Please draw the hinge pin for the middle joints of a prosthetic hand's digits. All five digits use it, so we need 5,000 a year.

The joint is a fork with two ears. Their inner faces are 8.6 mm apart and their outer faces 12.8 mm, with 2.5 mm holes. Between them turns a segment with a greased bronze bush, 8.3 mm long and 2.55 mm in the bore. The fingers' segments hold the bush in two walls 1.65 mm thick, flush with its ends. The worst load is 460 N across the joint, shared by both ears, while the joint stands still. In use it swings through about 80°.

The pin must not work its way out, yet a technician has to remove it with a small screwdriver to change a segment. Other fingers pass close by, so nothing may stand more than 1.5 mm out of either ear. It is in plain sight and gets touched, indoors.

A pressed dowel would hold, but a technician could not get it out with a screwdriver. So the pin has a head at one end and a thread for a small screw at the other.

The shank is 2.48 mm, which slides through the ears and turns in the bush. It is 12.8 mm long and ends flush with the far ear. The low head is 3.8 mm across and 1.1 mm high. An M1.6 thread, 3.8 mm deep, takes a short pan-head screw whose head closes the other side. The screw goes in with low-strength thread locker, or the swinging joint could undo it.

With a round, smooth head the pin would turn with the screw, and a screwdriver could not take it out. So the head has a slot 0.5 mm wide and 0.5 mm deep, by which a second screwdriver holds it.

The thread hollows the pin where the ear meets the segment. There 2.8 mm² are left, and half of 460 N gives 82 MPa in shear. Stainless 303 stands that. Bending is harder on it: from the middle of an ear to the middle of the segment's wall is 2.025 mm, and 230 N on that lever makes 466 N mm. At the thread's inner end the section modulus is 1.24 mm³, which gives 376 MPa. Annealed 303 yields at about 240 MPa and would bend, so the bar must be cold-drawn 303 with a yield strength of at least 500 MPa. It stays bright and cuts freely, so the pin is turned, tapped and parted off in one chucking; the head's slot is cut afterwards.

The part in FreeCAD (millimetres):

```python
"""Joint pin."""

import FreeCAD as App
import Part
from FreeCAD import Vector

FORK_HALF = 6.4
PIVOT_D = 2.5
PITCH = {1.6: 0.35}


def revolved(*corners):
    """A solid turned about Z from corners (radius, z)."""
    points = [Vector(x, 0, z) for x, z in corners]
    face = Part.Face(Part.makePolygon(points + points[:1]))
    return face.revolve(Vector(0, 0, 0), Vector(0, 0, 1), 360)


JOINT_PIN_D, JOINT_HEAD = PIVOT_D - 0.02, (3.8, 1.1)
JOINT_SLOT = 0.5, 0.5  # width and depth; a second screwdriver holds the pin here
JOINT_PIN_TAP = 1.6, 5, 3.8  # diameter, drilled depth and thread depth

r, rim, top = JOINT_PIN_D / 2, JOINT_HEAD[0] / 2, FORK_HALF + JOINT_HEAD[1]
pin = revolved((0, -FORK_HALF), (r - 0.15, -FORK_HALF), (r, 0.15 - FORK_HALF), (r, FORK_HALF), (rim, FORK_HALF), (rim, top - 0.5), (rim - 0.5, top), (0, top))

d, depth, thread = JOINT_PIN_TAP
core = d / 2 - PITCH[d] / 2
bore = revolved((0, 0), (d / 2, 0), (d / 2, thread), (core, thread), (core, depth), (0, depth + 0.6 * core))
pin = pin.cut(bore.translated(Vector(0, 0, -FORK_HALF)))

length = JOINT_HEAD[0] + 1
slot = Part.makeBox(length, JOINT_SLOT[0], JOINT_SLOT[1], Vector(-length / 2, -JOINT_SLOT[0] / 2, top - JOINT_SLOT[1]))
pin = pin.cut(slot)

result = pin
Part.show(result)
```
